Each jaw of an electric gripper is moved by a ball screw. This part holds the screw's thrust bearings and stops the jaw's slide at the inner end of its travel.

Datum: a point on the floor of the 50 mm wide trough in which it stands.
- Floor: M5 threads 5.5 mm either way along the trough and 19 mm either way across. Two 5 mm dowels, 14 mm either way across, stand 6 mm proud.
- Screw axis: 26 mm above the floor.
- Bearings: two, side by side, 28 mm outside and 8 mm wide each. A cap presses them from the inner side, with M4 screws 9 mm either way across and 17 mm above and below the axis.
- Slide: its 28 mm wide nose comes from the outer side, 54 to 68 mm above the floor. A 15 × 10 mm buffer with an M4 stud meets it first, with 3 mm of stroke. The nose has to stop 11 mm outward of the datum.
- Room: 80 mm above the floor.
- Thrust: 1,600 N outward, 4,800 N at peak.
- Needed: 40 a year.

The block has to place the screw and take its thrust, so it is milled and bored from 6061. It is 22 mm thick.

The bearing seat is 28 mm across and 18 mm deep, open to the inner side. The grip pulls the screw outward, against a solid 4 mm shoulder, and not against the cap. A 23 mm bore lets the screw through.

The thrust acts 26 mm above the floor and tips the foot with 1,600 × 0.026 = 42 N m, or 125 N m at peak. At the stop the slide also pushes inward, 35 mm above the screw axis, and tips the foot the other way with up to 4,800 × 0.035 = 168 N m. Four long M5 screws hold it down, from shoulders 42 mm above the floor. Their middle is 11 mm from the foot's edge, so each has to pull with 168 / 0.011 / 4 = 3,800 N; tightened, an M5 of class 8.8 gives about 6,000 N.

The foot is 47.9 mm wide and touches neither wall of the trough. The dowels alone place it. One enters a round hole; the other enters a slot that points at the first, so a small error in their spacing can't jam the joint.

Above the shoulders the block narrows to a 28 mm horn, as wide as the slide's nose. A counterbore 7 mm deep leaves the buffer 3 mm proud, and after that stroke the nose meets metal.

The part in CadQuery (millimetres):

```python
"""Bearing block.

x runs along the trough, from the block's outer face to its inner side. The trough's floor is y = 88, and up from the floor is -y. z runs across.
"""

import math
import cadquery as cq

PITCH = {3: 0.5, 4: 0.7, 5: 0.8, 6: 1, 8: 1.25, 10: 1.5}  # ISO 261 coarse
DRILL_POINT, DOWEL_LEAD = 140, 0.3
SLOT_FLOAT, SLOT_PLAY = 1, 0.02  # of two dowels, the second lies in a slot: its room each way along their line, and its play across it
FLOOR_Y = 88
BUFFER_D, BUFFER_L, BUFFER_Y, BUFFER_STROKE = 15, 10, 27, 3  # after this stroke the slide's nose meets metal
NOSE_H = 28
SCREW_Y = 62
PILLOW_T, PILLOW_H, PILLOW_SHOULDER_Y, HORN_Y = 22, 48, 46, 14
FIXED_OD = 28
SEAT_DEPTH = 18
SEAT_BORE = 23
PILLOW_PLAY = 0.1

PILLOW_HOLE_D = 5.5
DOWEL_D, DOWEL_DEPTH, DOWEL_Z = 5, 6.5, 14  # they square the block to the trough
BUFFER_SEAT = (BUFFER_D + 4, BUFFER_L - BUFFER_STROKE)  # with room to bulge
TAP_D, CAP_TAP_DEPTH = 4, 9
SEAT_LEAD = 0.5


def blind_profile(d, depth, drill_d, drill_depth, lead=0.0):
    """The half section of a blind hole with its drill point, given as (radius, depth)."""
    r = d / 2
    mouth = [(r + lead, 0), (r, lead)] if lead else [(r, 0)]
    tip = drill_depth + drill_d / 2 / math.tan(math.radians(DRILL_POINT / 2))
    return [(0, 0), *mouth, (r, depth), (drill_d / 2, depth), (drill_d / 2, drill_depth), (0, tip)]


# the horn carries the buffer and stops the slide
horn = (
    cq.Workplane("YZ")
    .center((HORN_Y + FLOOR_Y) / 2, 0)
    .rect(FLOOR_Y - HORN_Y, NOSE_H)
    .extrude(PILLOW_T)
)
part = (
    cq.Workplane("YZ")
    .center((PILLOW_SHOULDER_Y + FLOOR_Y) / 2, 0)
    .rect(FLOOR_Y - PILLOW_SHOULDER_Y, PILLOW_H - PILLOW_PLAY)
    .extrude(PILLOW_T)
    .union(horn)
)

# A bored seat with its lead-in.
part = (
    part.faces(">X")
    .workplane(origin=(PILLOW_T, SCREW_Y, 0))
    .cboreHole(SEAT_BORE, FIXED_OD, SEAT_DEPTH)
    .faces(">X")
    .edges("%CIRCLE")
    .chamfer(SEAT_LEAD)
)

# screw holes through the shoulders
part = (
    part.faces(">Y")
    .workplane(origin=(PILLOW_T / 2, FLOOR_Y, 0))
    .rarray(11, 2 * 19, 2, 2)
    .hole(PILLOW_HOLE_D)
)

# taps for the cap
tap_section = blind_profile(
    TAP_D, CAP_TAP_DEPTH, TAP_D - PITCH[TAP_D], CAP_TAP_DEPTH + 3 * PITCH[TAP_D]
)
cap_tap = (
    cq.Workplane("XY")
    .polyline([(-depth, r) for r, depth in tap_section])
    .close()
    .revolve(360, (0, 0, 0), (1, 0, 0))
)
for y in (SCREW_Y - 17, SCREW_Y + 17):
    for z in (-9, 9):
        part = part.cut(cap_tap.translate((PILLOW_T, y, z)))

# buffer seat and its tap, through the horn
part = (
    part.faces("<X")
    .workplane(origin=(0, BUFFER_Y, 0))
    .cboreHole(TAP_D, *BUFFER_SEAT)
)

# Seats for two dowels: the hole places the piece, and the slot only keeps it from turning.
dowel_section = blind_profile(DOWEL_D, DOWEL_DEPTH, DOWEL_D - 0.2, DOWEL_DEPTH + 0.5, DOWEL_LEAD)
dowel_hole = (
    cq.Workplane("XY")
    .polyline([(r, -depth) for r, depth in dowel_section])
    .close()
    .revolve(360, (0, 0, 0), (0, 1, 0))
    .translate((PILLOW_T / 2, FLOOR_Y, -DOWEL_Z))
)
slot_plane = cq.Plane(origin=(PILLOW_T / 2, FLOOR_Y, DOWEL_Z), xDir=(0, 0, 1), normal=(0, -1, 0))
slot_w = DOWEL_D + SLOT_PLAY
mouth_w = slot_w + 2 * DOWEL_LEAD
slot = cq.Workplane(slot_plane).slot2D(2 * SLOT_FLOAT + slot_w, slot_w).extrude(DOWEL_DEPTH)
slot_mouth = (
    cq.Workplane(slot_plane)
    .slot2D(2 * SLOT_FLOAT + mouth_w, mouth_w)
    .extrude(DOWEL_LEAD, taper=45)
)
part = part.cut(dowel_hole).cut(slot).cut(slot_mouth)

result = part
```
